When the wearer of a leg-mounted seat takes a step, the left rubber foot must follow the shoe, and this part links the two. Its datum is the centre of a 26 mm ball on the lower leg, cut to 23 mm high, on which it pitches 45° each way. A retainer 30.4 mm across and 3.6 mm high closes the ball's seat from above. It is welded in by ultrasound: a band round it, moulded 31 mm across, melts on the way in. Forward of the ball, 59 mm to its outer side, a sliding shoe fitting hooks over two edges 2.5 mm thick and 34 mm apart overall. It slides 60 mm forward. Its lug is 10 mm wide and 10.1 mm deep, and rests 113 to 123 mm ahead of the ball. A 9 mm return spring runs from there to a plug at 207 mm, held by a 3 mm cross pin at 212 mm. The heel needs the room between. Loads are steps and kicks, never the sitter's weight. Make 1,500 a year.

Since no body weight passes through it, the arm can be a light moulding in glass-filled nylon. A ring only 7.2 mm high holds the ball, which leaves room above and below it for the 45° of pitch. Its lower half is the ball's seat, and its upper half is bored out for the retainer.

From the ring the root turns outward and then forward round a 36 mm bend, clear of the heel. It is hollow from below, so its walls stay even. The blade is 14 mm thick and 29 mm high and ends 225 mm ahead of the ball. Flanges along its inner face give the hooks their two edges. A channel 10.6 mm wide and 10.5 mm deep takes lug, spring and plug, and is open at the front end so that all three go in there. The mould needs a slide, and the pin's hole is drilled afterwards.

CAD program (build123d, mm):

```python
"""Shoe arm left."""

import math
from build123d import *

DRAFT = 1
FINE_DRAFT = 0.6  # on faces that guide or slide
BALL_R = 13
CROSS_PIN = 3
RING_R, RING_HALF, RING_BORE = 18.8, 3.6, 15.2
ARM_BEND_R, ARM_IN, ARM_T, ARM_HALF, ARM_END = 36, -59, 14, 14.5, 225
FLANGE_T, FLANGE_HALF = 2.5, 17
ARM_SEAM = (0.8, 0.4)  # where the root meets the blade
SLIDER_X = (101, 246)
CHANNEL_HALF = 5.2
CHANNEL_DEPTH = 10.5
LUG_X = (113, 123)
PLUG_PIN = (212, ARM_IN - CHANNEL_DEPTH / 2)
sin, cos, tan = (lambda a, f=f: f(math.radians(a)) for f in (math.sin, math.cos, math.tan))
LOW = (Align.CENTER, Align.CENTER, Align.MIN)


def outline(view, at, way, corners):
    """A face in the view "xy", "xz" or "yz", at a distance along the third axis and looking its way. Corners are (u, v) or (u, v, radius)."""
    space = {"xy": lambda u, v, w: Vector(u, v, w), "xz": lambda u, v, w: Vector(u, w, v), "yz": lambda u, v, w: Vector(w, u, v)}[view]
    points, edges, ends = [space(c[0], c[1], at) for c in corners], [], []
    for k, p in enumerate(points):
        radius = corners[k][2] if len(corners[k]) > 2 else 0
        a, b = (points[k - 1] - p).normalized(), (points[(k + 1) % len(points)] - p).normalized()
        half = a.get_angle(b) / 2
        ends.append((p + a * (radius / tan(half)), p + (a + b).normalized() * (radius / sin(half) - radius), p + b * (radius / tan(half))) if radius else (p, None, p))
    for k, (first, middle, last) in enumerate(ends):
        if middle is not None:
            edges.append(Edge.make_three_point_arc(first, middle, last))
        edges.append(Edge.make_line(last, ends[(k + 1) % len(ends)][0]))
    face = Face(Wire(edges))
    return face if face.normal_at().dot(space(0, 0, way)) > 0 else -face


def box(u0, u1, v0, v1, radius=0):
    return [(u0, v0, radius), (u1, v0, radius), (u1, v1, radius), (u0, v1, radius)]


ARM_MID = ARM_IN - ARM_T / 2
BLADE_X = 58


def arm_stations():
    """Planes across the arm from the ring to the blade, with the half width and half height there."""
    start = ARM_MID + ARM_BEND_R
    on_bend = lambda a: ((ARM_BEND_R * (1 - cos(a)), start - ARM_BEND_R * sin(a), 0), (sin(a), -cos(a), 0))
    rows = [((0, -15, 0), (0, -1, 0), 11.5, 3.4), ((0, -23, 0), (0, -1, 0), 10.8, 5), (*on_bend(8), 10.2, 6.5), (*on_bend(30), 9.5, 8.5), (*on_bend(55), 8.4, 11.3), (*on_bend(80), 7.4, 13.5),
            ((45, ARM_MID, 0), (1, 0, 0), ARM_T / 2, ARM_HALF - 0.2), ((BLADE_X, ARM_MID, 0), (1, 0, 0), ARM_T / 2, ARM_HALF)]
    return [(Plane(at, x_dir=(-way[1], way[0], 0), z_dir=way), w, h) for at, way, w, h in rows]


def arm_section(plane, w, h):
    """Crowned on the outside, nearly flat toward the shoe."""
    lean, r = h * tan(1.2), min(h - 1.2, 5.5)
    return plane * outline("xy", 0, 1, [(w, 0), (w - lean, h, r * 0.45), (3 * lean - w, h, r), (-w, 0), (3 * lean - w, -h, r), (w - lean, -h, r * 0.45)])


def shoe_arm(drilled):
    """The right arm: a ring on the ankle's ball, a root that is hollow from below, and a blade with the slider's channel."""
    stations = arm_stations()
    tip = [(ARM_END, 0, 0), (ARM_END - 0.4, 11, 6), (ARM_END - 10, 20, 0), (ARM_END + 2, 20, 0)]  # what is taken off the blade's end
    with BuildPart() as arm:
        loft([arm_section(*station) for station in stations])
        extrude(arm_section(*stations[-1]), ARM_END - BLADE_X)
        with BuildPart(mode=Mode.SUBTRACT):
            hollow = [(stations[1][0].offset(-4.8), stations[1][1] + 0.4, stations[1][2] - 0.4), *stations[2:]]
            loft([plane * outline("xy", 0, 1, [(w - 3.2, -h - 2), (w - 3.9, h - 3.3, 1.5), (4.4 - w, h - 3.3, 1.5), (3.7 - w, -h - 2)]) for plane, w, h in hollow])
            split(bisect_by=Plane((BLADE_X - 0.5, 0, 0), z_dir=(-cos(DRAFT), 0, -sin(DRAFT))))
        extrude(outline("xz", ARM_IN, -1, box(BLADE_X + 1, ARM_END, 2.6 - ARM_HALF, ARM_HALF - 2.6)), 1, taper=DRAFT)  # the flat face that the slider runs on
        with BuildPart(mode=Mode.SUBTRACT):  # the seam runs round the blade's outside
            plane, w, h = stations[-1]
            extrude(outline("yz", BLADE_X + 1, 1, box(ARM_MID - w - 1, ARM_IN - 3, -h - 1, h + 1)), ARM_SEAM[0])
            extrude(arm_section(plane, w - ARM_SEAM[1], h - ARM_SEAM[1]), 3, mode=Mode.SUBTRACT)
        extrude(outline("xz", ARM_IN, -1, box(SLIDER_X[0] - 4, ARM_END, -FLANGE_HALF, FLANGE_HALF, 2)), FLANGE_T)
        extrude(outline("xz", ARM_IN, -1, box(LUG_X[0], ARM_END + 2, -CHANNEL_HALF - 0.1, CHANNEL_HALF + 0.1)), CHANNEL_DEPTH, taper=FINE_DRAFT, mode=Mode.SUBTRACT)
        extrude(outline("xz", ARM_IN, -1, box(BLADE_X + 3.5, LUG_X[0] - 3.5, -10.5, 10.5, 2)), CHANNEL_DEPTH - 1, taper=DRAFT, mode=Mode.SUBTRACT)
        for s in (-1, 1):
            extrude(outline("xz", ARM_IN, -1, box(LUG_X[0] - 1, ARM_END - 5, s * 7.6, s * 11.2, 1)), CHANNEL_DEPTH - 1.5, taper=DRAFT, mode=Mode.SUBTRACT)
        extrude(outline("xz", ARM_IN + 1, -1, tip + [(x, -z, r) for x, z, r in reversed(tip[1:])]), ARM_T + 2, mode=Mode.SUBTRACT)
        revolve(outline("xz", 0, 1, [(0, -RING_HALF), (RING_R - 0.6, -RING_HALF, 2), (RING_R, 0), (RING_R - 0.4, RING_HALF, 1.6), (0, RING_HALF)]), Axis.Z)
        Sphere(BALL_R + 0.1, mode=Mode.SUBTRACT)
        Cylinder(RING_BORE, 10, align=LOW, mode=Mode.SUBTRACT)
        if drilled:
            with Locations(PLUG_PIN):
                Cylinder(CROSS_PIN / 2, 4 * ARM_HALF, mode=Mode.SUBTRACT)
    return arm.part


drilled = True

with BuildPart() as arm:
    add(shoe_arm(drilled))
    mirror(about=Plane.XZ, mode=Mode.REPLACE)

result = arm.part
```
